At each end of a two-pole induction rotor, a conductor must join the cage's bars into closed circuits.

- Sixteen copper bars, 2.5 mm in diameter, stand on a circle of 13.4 mm radius and project 4 mm from the core's end face.
- The core is ground to 30.4 mm across after the cage is complete; the cutting wheel should not touch this piece.
- A shaft of 18.03 mm passes through and locates the core. It should not have to fit here as well.
- A steel balance ring follows on the shaft, 4 mm from the core.
- It turns at 24,000 rpm, at about 115 °C.
- The joints to the bars must carry current and hold for the motor's life.
- 10,000 a year.

With sixteen bars and two poles, the ring carries 1 / (2 sin 11.25°) = 2.6 times the current of a bar. ETP copper keeps the loss low. It contains oxygen, so hydrogen at brazing heat would make it brittle: it is brazed to the bars by induction in air, with a copper-phosphorus alloy, and never with a reducing flame or in a hydrogen furnace.

The ring is parted off tube and drilled, which wastes little copper. It is 4 mm thick, flush with the bar ends. Its finished section is (30.3 - 20) / 2 x 4 = 20.6 mm², 4.2 times a bar's 4.9 mm², so it runs cooler than the bars. The full thickness also gives each joint 31 mm² of brazed surface.

The holes are 2.55 mm, which leaves a 0.025 mm gap all round for the braze to creep into. The outside ends at 30.3 mm, only 0.05 mm a side below the finished core. That is too little for a ring brought to size before brazing: the play of the bars in its holes and in the core's, which are also 2.55 mm, lets it sit 0.05 mm off centre, and the wheel can then touch the copper. The ring is therefore made 31 mm across, as modelled below, and turned to 30.3 mm after brazing, on the same centres on which the core is then ground. That takes off 0.35 mm a side, so a ring 0.05 mm off centre still cleans up all round. The 20 mm bore clears the shaft by 1 mm. Spinning stresses the plain ring by about 12 MPa, which matters because brazing softens copper.

CAD program (build123d, mm):

```python
"""End ring."""

from build123d import *

BARS = 16
BAR_HOLE = 2.55
BAR_R = 13.4
END_RING_D = 31  # turned to 30.3 after brazing, before the core is ground
END_RING_BORE = 20
END_RING_L = 4


def section(outside, inside):
    """Half section of a turned piece."""
    return Face(Wire.make_polygon([(x, d / 2) for x, d in dict.fromkeys([*outside, *inside[::-1]])]))


def plain(d, start, end):
    return [(start, d), (end, d)]


def ring(d, bore, start, end):
    return section(plain(d, start, end), plain(bore, start, end))


def across(x):
    return Plane.YZ.offset(x)


with BuildPart() as end:
    revolve(ring(END_RING_D, END_RING_BORE, 0, END_RING_L), Axis.X)
    with Locations(across(END_RING_L)), PolarLocations(BAR_R, BARS):
        Hole(BAR_HOLE / 2)

result = end.part
```
